In a frameless motor, the magnets need a carrier that joins them to a robot joint's hollow shaft and leads their flux from pole to pole. The shaft is 58.5 h6, and the carrier is bonded onto it. Around it stand 56 magnets, 13.5 mm long, with their inner faces at radius 30.60; they are bonded too. Torque peaks at 4.2 N m at up to 3,000 rpm. The running gap outside the magnets is only 0.3 mm, so they must sit concentric with the shaft. Expect condensation and grease mist. 10,000 a year are planned.

It must be magnetic, thin and true. I turn it from 42CrMo4 tube, a steel that carries flux and is strong enough for a thin wall, and nickel plate it against condensation.

The bore is 58.5 H7. An outside of 61.1 mm leaves 0.05 mm for glue under the magnets and a wall of 1.3 mm. Bore and magnet seat are cut in one chucking, since any error between them comes straight off the 0.3 mm gap.

Length matches the magnets at 13.5 mm. The peak torque is 4.2/0.02925 = 144 N at the bore. Spread over about 2,370 mm² of glue, that is 0.06 MPa, so a plain bore without key or spline will do.

All four edges have 0.3 mm chamfers. The bare ring is easily squeezed out of round, so it needs careful handling until it is bonded.

The model, in build123d:

```python
"""Rotor ring."""

from build123d import *

ROTOR_BORE = 58.5  # ISO 286 H7, bonded on the joint's h6 shaft
ROTOR_LENGTH = 13.5
RING_D, RING_CHAMFER = 61.1, 0.3

with BuildPart() as ring:
    with BuildSketch():
        Circle(RING_D / 2)
        Circle(ROTOR_BORE / 2, mode=Mode.SUBTRACT)
    extrude(amount=ROTOR_LENGTH)
    chamfer(ring.edges().filter_by(GeomType.CIRCLE), RING_CHAMFER)

result = ring.part
```
